All units of a table-top turning station stand on this part, which keeps them in line. Datum: its centre; x toward the rest post, y toward the motor, mm.
- Line's table, below: M8 screws at x 0, ±450, y ±190; 8 mm pins at x ±450, y 0, one relieved.
- Stand: M8 screws at x 32.5, 52.5, y 0, ±130; 8 mm dowels at x 82, y ±110.
- Gantry feet: M6 screws at x -466, -406, y ±96, ±136; 6 mm dowels at x -436, same y.
- Rest post: M6 screws at x 437, 467, y 43, 77; 6 mm dowels at x 452, same y.
- Connector panel: M5 screws at x -148, -8, y 215; M4 earth screw at x -22, y 216.

Leads run along the back and far edges. It carries 45 kg, and 35 N m between stand and gantry. Room: 1150×800. The station may weigh 80 kg. Dry indoor air; 20 a year.

The units spread over almost a metre, so I take one plate of 1000 × 500 × 20 mm with 20 mm corner radii. In 6061 it weighs 27 kg; steel would weigh 78 kg and leave far too little for the 45 kg on top.

It is milled from tooling plate. The underside comes first, then the top with all its locating holes in one set-up, so that stand, gantry and post agree. Dowel holes on top are reamed 0.02 mm under size and keep their dowels. The two holes for the table's pins are reamed to size.

The M6 threads are 14 mm deep, and their core holes end 4 mm above the underside. Only the stand's M8 threads go through. They are drilled in a jig afterwards, because they would break the vacuum that holds the plate. M4 threads in the top and in two edges take the cable ties. The plate is anodised, but the earth screw's thread and a spot of 12 mm round it are masked: the oxide insulates, and the screw has to earth the base.

CAD program (build123d, mm):

```python
"""Base. Origin: the centre of its underside, z up.

The units' places are first given from the station's turning axis, which lies at x 57 on the base; on_base shifts them to the origin.
"""

from collections import namedtuple
from build123d import *

UP = (0, 0, 1)
DOWN = (0, 0, -1)
LEFT = (-1, 0, 0)
FAR = (0, 1, 0)
BOTH = (-1, 1)
SUNK = (Align.CENTER, Align.CENTER, Align.MAX)
Thread = namedtuple("Thread", "pitch clearance head counterbore counterbore_depth key")  # ISO 4762, ISO 273
METRIC = {4: Thread(0.7, 4.5, 7, 8, 4.4, 3), 5: Thread(0.8, 5.5, 8.5, 9.5, 5.4, 4),
          6: Thread(1, 6.6, 10, 11, 6.5, 5), 8: Thread(1.25, 9, 13, 15, 8.6, 6)}
COUNTERSINK = 2.24  # ISO 10642, times the thread
RUN_OUT = 2  # pitches of core hole under a blind thread
REAM_STOCK, REAM_RUN_OUT = 0.2, 0.5  # a reamed hole's drill is so much smaller, and goes so much deeper
LEAD_IN = 0.5
DOWEL_LEAD_IN = 0.3
PRESS = 0.02  # a dowel's hole is reamed so much under size in the piece that keeps it, and H7 in the other
DOWEL_D = 6
DOWEL_DEPTH = 8.5
SLOT_PLAY, SLOT_TRAVEL = 0.03, 2  # a slot takes up the spacing of two dowels: it is so much wider than its dowel, and so much longer than wide
ALU_TAP, SMALL_TAP = 14, 12  # depth of blind threads: M6, and M4 or M5
CLAMP_TAP = 10
Holes = namedtuple("Holes", "kind d face points depth through pitch", defaults=(True, None))


def tapped(d, face, points, depth, through=False, pitch=None):
    return Holes("tapped", d, face, points, depth, through, pitch or METRIC[d].pitch)


def reamed(d, face, points, depth, through=False):
    return Holes("reamed", d, face, points, depth, through)


def at_z(z, points, dx=0, dy=0):
    return [(x + dx, y + dy, z) for x, y in points]


def grid(xs, ys):
    return [(x, y) for x in xs for y in ys]


def pair(pitch, middle=0):
    return (middle - pitch / 2, middle + pitch / 2)


BASE_L, BASE_W, BASE_T, BASE_R = 1000, 500, 20, 20
BASE_X = -57  # middle of the base, from the turning axis
STAND_BOLTS = grid(pair(20, -14.5), (-130, 0, 130))
STAND_DOWELS, STAND_DOWEL_D, STAND_DOWEL_L = grid((25,), pair(220)), 8, 20
STAND_DOWEL_DEPTH = STAND_DOWEL_L / 2 + 0.5
GANTRY_X, GANTRY_W = -533, 332
FOOT = 80
FOOT_Y = (GANTRY_W - FOOT) / 2
FOOT_BOLTS, FOOT_DOWELS = grid(pair(60), pair(40, -10)), grid((0,), pair(40, -10))
POST_X = 356
POST_Y = 60
POST_FOOT_BOLTS, POST_FOOT_DOWELS = grid(pair(30, 39), pair(34)), grid((39,), pair(34))
PANEL_X = -135
PANEL_Y = 236
PANEL_BOLTS = grid(pair(140), (-21,))
EARTH = (56, -20)
TIE_Z = 7.5
BACK_TIE, TOP_TIE = (BASE_X - BASE_L / 2, 216, TIE_Z), (260, 165, BASE_T)
GANTRY_TIES, SENSOR_TIES = (at_z(TIE_Z, grid(xs, (BASE_W / 2,))) for xs in ((-400, -300), (100, -15)))  # on its far edge


def on_base(z, points, dx=0, dy=0):
    return at_z(z, points, dx - BASE_X, dy)


def on_feet(points):
    """A pattern of the far gantry foot, and the same under the near one."""
    return [(GANTRY_X + FOOT / 2 + side * x, side * (FOOT_Y + y)) for side in BOTH for x, y in points]


BENCH_BOLTS, BENCH_TAP, BENCH_DOWELS = grid((-450, 0, 450), pair(380)), 12, grid(pair(900), (0,))  # they fix the base to the line's table from below
BASE_DOWELS = reamed(DOWEL_D - PRESS, UP, on_base(BASE_T, on_feet(FOOT_DOWELS)) + on_base(BASE_T, POST_FOOT_DOWELS, POST_X, POST_Y), DOWEL_DEPTH)
BASE_STAND_DOWELS = reamed(STAND_DOWEL_D - PRESS, UP, on_base(BASE_T, STAND_DOWELS), STAND_DOWEL_DEPTH)
BASE_HOLES = [BASE_DOWELS, BASE_STAND_DOWELS,
              tapped(6, UP, on_base(BASE_T, on_feet(FOOT_BOLTS)) + on_base(BASE_T, POST_FOOT_BOLTS, POST_X, POST_Y), ALU_TAP),
              tapped(5, UP, on_base(BASE_T, PANEL_BOLTS, PANEL_X, PANEL_Y), SMALL_TAP),
              tapped(4, UP, on_base(BASE_T, [EARTH], PANEL_X, PANEL_Y) + on_base(BASE_T, [TOP_TIE[:2]]), SMALL_TAP),
              tapped(8, DOWN, at_z(0, BENCH_BOLTS), BENCH_TAP), reamed(STAND_DOWEL_D, DOWN, at_z(0, BENCH_DOWELS), STAND_DOWEL_DEPTH)]
BASE_JIG_HOLES = [tapped(8, UP, on_base(BASE_T, STAND_BOLTS), BASE_T, through=True),
                  *[tapped(4, face, [(x - BASE_X, y, z) for x, y, z in ties], CLAMP_TAP) for face, ties in ((LEFT, [BACK_TIE]), (FAR, GANTRY_TIES + SENSOR_TIES))]]


def lead_in(d, mouths, size=LEAD_IN):
    """Chamfers the mouths (point, outward direction) of a bore."""
    with Locations(*[Plane(point, z_dir=face) for point, face in mouths]):
        Cone(d / 2 - size, d / 2 + size, 2 * size, align=SUNK, mode=Mode.SUBTRACT)


def dowel_slot(holes):
    """The slot of a locating pair, with its lead-in."""
    first, second = map(Vector, holes.points)
    mouth = Plane(second, x_dir=first - second, z_dir=holes.face)
    for wider, depth, taper in ((0, holes.depth, 0), (2 * DOWEL_LEAD_IN, DOWEL_LEAD_IN, 45)):
        with BuildSketch(mouth) as slot:
            SlotCenterToCenter(SLOT_TRAVEL, holes.d + SLOT_PLAY + wider)
        extrude(slot.sketch, depth, dir=-mouth.z_dir, taper=taper, mode=Mode.SUBTRACT)


def drill(*groups):
    for holes in groups:
        if holes.kind == "located":
            dowel_slot(holes)
            holes = reamed(holes.d, holes.face, holes.points[:1], holes.depth)
        with Locations(*[Plane(point, z_dir=holes.face) for point in holes.points]):
            screwed = holes.kind in ("counterbored", "countersunk")
            Cylinder((METRIC[holes.d].clearance if screwed else holes.d) / 2, holes.depth, align=SUNK, mode=Mode.SUBTRACT)
            if holes.kind == "counterbored":
                Cylinder(METRIC[holes.d].counterbore / 2, METRIC[holes.d].counterbore_depth, align=SUNK, mode=Mode.SUBTRACT)
            if holes.kind == "countersunk":
                Cone(holes.d / 2, COUNTERSINK * holes.d / 2, (COUNTERSINK - 1) * holes.d / 2, align=SUNK, mode=Mode.SUBTRACT)
            if holes.kind == "tapped" and not holes.through:
                Cylinder((holes.d - holes.pitch) / 2, holes.depth + RUN_OUT * holes.pitch, align=SUNK, mode=Mode.SUBTRACT)
            if holes.kind == "reamed" and not holes.through:
                Cylinder((holes.d - REAM_STOCK) / 2, holes.depth + REAM_RUN_OUT, align=SUNK, mode=Mode.SUBTRACT)
        if holes.kind == "reamed":
            lead_in(holes.d, [(point, holes.face) for point in holes.points], DOWEL_LEAD_IN)


with BuildPart() as base:
    with BuildSketch():
        RectangleRounded(BASE_L, BASE_W, BASE_R)
    extrude(amount=BASE_T)
    drill(*BASE_HOLES, *BASE_JIG_HOLES)

result = base.part
```
